A drone's two battery packs slide into a box under its hub. This is one of the box's long walls. Datum: the wall's middle, y along it, z up, mm.

- It screws to the outer faces of three upright posts, each 6 × 6 and 95 high, at y −103.5, 0 and 103.5. Each has M3 threads at z ±25.5.
- The end walls pass across its ends, flush with the posts at y ±106.5.
- Hub plate above and box floor below close on the posts' ends.
- It keeps the posts upright: with packs and payload hanging from them and the aircraft tilted 30°, each long wall takes 40 N along y at its lower edge.

- No conductive dust in the shop; 200 a year.

Posts alone would lean when the hanging load swings fore and aft. Screwed to all three at two heights, a flat panel holds them square.

The load is small: 40 N over six M3 screws stays under 10 MPa in bearing, even with the tilting moment added. So 1.5 mm phenolic laminate is enough, routed from sheet without a tool and without conductive dust.

The panel is 213 mm long, which brings its ends level with the outer faces of the end posts, so the end walls lie flat across both. It is 94.6 mm high against the posts' 95 mm. That leaves 0.2 mm above and below, so hub plate and floor seat on the posts and never on the panel's edge. Holes are 3.4 mm and corners have a 2 mm radius. The panel is symmetric, so either face may point outward and it fits both sides of the box.

CAD program (OpenSCAD, mm):

```openscad
// Box side, drawn flat: x runs along the wall (the brief's y), y runs up it (the brief's z), and its thickness rises from z = 0.

$fn = 96;

PANEL_T = 1.5;
M3_CLEAR = 3.4;
BOX_L = 216;
BOX_H = 95;
POST_W = 6;
POST_Y = BOX_L / 2 - PANEL_T - POST_W / 2;
SIDE_SCREW_Z = 25.5;

SIDE_SCREWS = [for (y = [-POST_Y, 0, POST_Y], z = [-SIDE_SCREW_Z, SIDE_SCREW_Z]) [y, z]];

module panel(length, width, holes, radius = 2) {
    difference() {
        offset(r = radius)
            square([length - 2 * radius, width - 2 * radius], center = true);
        for (hole = holes)
            translate(hole)
                circle(d = M3_CLEAR);
    }
}

linear_extrude(height = PANEL_T)
    panel(BOX_L - 2 * PANEL_T, BOX_H - 0.4, SIDE_SCREWS);
```
